This is the turning body of a wheel with the motor inside. Datum: the tyre's mid-plane on the axle's centre line, z outboard.

- Tyre: rubber, 150 mm outside, 128 inside, 44 wide. It must not creep round.
- Magnet ring with its own steel yoke: 110 mm across, z = -12 to 12.
- Windings, standing still: out to z = 14.5, between radii 28 and 46.
- Bearing 6002 (15 x 32 x 9): z = 8 to 17, where the axle ends. Its outer ring turns.
- Cover on the inboard side: 124.7 mm across and 5 thick, flush at z = -22, with a 110 mm spigot 1.5 long and six M3 screws at radius 58.5. It holds the second bearing, centred at z = -16.
- A fixed wall stands at z = 35.

The tyre carries 150 N, at times 470 N, and 12 N m at peak. Floors are mopped. We need 600 a year.

Turned from solid, most of a 128 x 44 mm blank would become chips, and 600 a year justify a die. So the hub is gravity die cast in A356 and turned where things fit. The magnets have their own yoke, so aluminium will do.

The outboard side is closed against water, with 4 mm of metal beyond the bearing's relief. The web's inner face is at z = 16.5, 2 mm clear of the windings. Drive torque passes from magnets to tyre through the rim, so the web carries only its share of the wheel load: 470 x 16/28.5 = 264 N. It is 5.5 mm thick at six spokes and 3.5 mm between them, in hollows with 10° of draft.

The magnet ring stops on a 3.5 mm shoulder. Its seat and the bearing's are turned in one chucking, which keeps the air gap even. The bearing seat is 0.02 mm under size, since the outer ring turns. The rubber is vulcanised onto the blasted and primed rim, and this bond keeps it from creeping round: 12 N m at a radius of 64 mm is 188 N, or 0.01 N/mm2 over the seat, where a sound bond bears more than 1. A groove 12 mm wide and 1.5 deep runs all round, so it keys the rubber only sideways.

CAD program (build123d, mm):

```python
"""Hub."""

import math
from build123d import *

WHEEL_W = 44
HUB_D = 128
SPOKES = 6
SPOKE_W = 11
SPOKE_DEPTH = 2
SPOKE_RADII = (22, 55)
FACE_Z = WHEEL_W / 2
COVER_T = 5
RIM_Z = COVER_T - FACE_Z
KEY_W, KEY_DEPTH, HUB_LIP_D = 12, 1.5, 125  # the groove that keys the tyre; the recess for the cover
BEARING_D, BEARING_W, BEARING_Z, BOSS_D, RELIEF_D = 32, 9, 8, 40, 27  # 6002-2RS
BEARING_SEAT = BEARING_D - 0.02  # N7, since the outer rings turn; with retaining compound, for the warm hub
ROTOR_D = 110
STACK = 24
HUB_FLOOR_Z, HUB_SHOULDER_D = 16.5, 103
COVER_SCREWS, COVER_SCREW_R, COVER_TAP = 6, 58.5, 8
CHAMFER = 0.5
CUT = Mode.SUBTRACT


def dots(points, d):
    with BuildSketch() as pattern:
        with Locations(*points):
            Circle(d / 2)
    return pattern.sketch


BEARING_END = BEARING_Z + BEARING_W
COVER_HOLES = [(COVER_SCREW_R * math.cos(k * math.tau / COVER_SCREWS), COVER_SCREW_R * math.sin(k * math.tau / COVER_SCREWS)) for k in range(COVER_SCREWS)]


def turned(*outline):
    """A half section, as (r, z), revolved about z."""
    with BuildPart() as body:
        with BuildSketch(Plane.XZ):
            Polygon(*outline, align=None)
        revolve(axis=Axis.Z)
    return body.part


def spoke_pockets(depth):
    """The six cast hollows between the spokes, from their floor upward, with draft."""
    inner, outer = SPOKE_RADII
    with BuildSketch() as hollows:
        Circle(outer)
        Circle(inner, mode=CUT)
        with PolarLocations(outer / 2, SPOKES):
            Rectangle(outer + 2, SPOKE_W, mode=CUT)
        fillet(hollows.vertices(), 3)
    with BuildPart() as pockets:
        extrude(Plane.XY.offset(FACE_Z - SPOKE_DEPTH) * hollows.sketch, depth, taper=-10)
        fillet(pockets.edges().group_by(Axis.Z)[0], 1.5)
    return pockets.part


def hub_web():
    """The hub's floor with the cast, drafted and filleted hollow between boss and rim."""
    boss, rim = BOSS_D / 2, HUB_SHOULDER_D / 2
    with BuildPart() as web:
        with BuildSketch(Plane.XZ) as section:
            Polygon((boss - 1, FACE_Z), (boss - 1, BEARING_Z), (boss, BEARING_Z), (boss + 0.5, HUB_FLOOR_Z), (rim - 0.3, HUB_FLOOR_Z), (rim, STACK / 2),
                    (rim + 1, STACK / 2), (rim + 1, FACE_Z), align=None)
            fillet([v for v in section.vertices() if abs(v.Y - HUB_FLOOR_Z) < 0.01], 3)
        revolve(axis=Axis.Z)
    return web.part


def tyre_seat():
    """The face that the rubber is vulcanised to, as (r, z) from inboard to outboard."""
    r, key = HUB_D / 2, KEY_W / 2
    return [(r, -FACE_Z), (r, -key), (r - KEY_DEPTH, -key), (r - KEY_DEPTH, key), (r, key), (r, FACE_Z)]


lip, bore, seat, boss, rim = HUB_LIP_D / 2, ROTOR_D / 2, BEARING_SEAT / 2, BOSS_D / 2 - 1, HUB_SHOULDER_D / 2 + 1
with BuildPart() as hub:
    add(hub_web())
    add(turned((0, FACE_Z), (0, BEARING_END + 1), (RELIEF_D / 2, BEARING_END + 1), (RELIEF_D / 2, BEARING_END), (seat, BEARING_END),
               (seat, BEARING_Z + CHAMFER), (seat + CHAMFER, BEARING_Z), (boss, BEARING_Z), (boss, FACE_Z)))
    add(turned((rim, FACE_Z), (rim, STACK / 2), (bore, STACK / 2), (bore, RIM_Z + CHAMFER), (bore + CHAMFER, RIM_Z), (lip, RIM_Z), (lip, -FACE_Z), *tyre_seat()))
    add(spoke_pockets(SPOKE_DEPTH + 1), mode=CUT)
    extrude(Plane.XY.offset(RIM_Z) * dots(COVER_HOLES, 3), COVER_TAP, mode=CUT)

result = hub.part
```
